In the boiler drum of a diffusion pump, vapour rises through a 490 mm hole in a fixed ring, and oil drops come up with it. A second baffle is wanted above that hole, to catch the drops while the vapour goes round its edge. It rests on three round bars, 16 mm in diameter, equally spaced at 268 mm from the axis, which hold it 40 mm above the ring. A rolled pipe, 189 mm outside, is lowered through its middle after it has been fitted. The drum is 744 mm inside, and the vapour feeds nozzle throats of 30,200 mm² in all. There is no load but its own weight, in vacuum and oil vapour at about 240 °C. Annual quantity is 60.

Catching drops means covering the whole hole below, with some overlap. I make the plate 580 mm across, 45 mm beyond the hole's edge all round. The bars then end 14 mm inside its rim, which leaves room to weld round them.

A larger plate would catch more but squeeze the vapour against the drum. At this size an 82 mm ring stays open, 170,500 mm². That is well above the 61,600 mm² between the two baffles, so the plate's edge is not what limits the flow.

The centre hole is 195 mm. It gives the pipe 3 mm all round, enough for a rolled and welded pipe to be lowered through without catching. Few drops find their way up such a narrow gap.

The plate weighs 3.7 kg, about 12 N on each bar, so 2 mm sheet carries it. It is laser cut flat from DC01, welded to its bars and nickel plated against rust.

The part in FreeCAD (millimetres):

```python
"""Baffle plate."""

import FreeCAD as App
import Part
from FreeCAD import Vector

SLIP_GAP = 0.5  # a side, round rolled and spun pieces; what is welded into one is sized to its measured bore
JET_T = 2
TIERS = ((372, 640, 376), (330, 790, 387), (283, 970, 362), (223, 1190, 316), (95, 1480, 256), (70, 1530, 118))
TOP_R = TIERS[4][0]
FRAC_R = TOP_R - SLIP_GAP
BAFFLE_R = 290

bore = 2 * FRAC_R + 6
outside = 2 * BAFFLE_R
height = JET_T

result = Part.makeCylinder(outside / 2, height).cut(Part.makeCylinder(bore / 2, height + 2, Vector(0, 0, -1)))
Part.show(result)
```
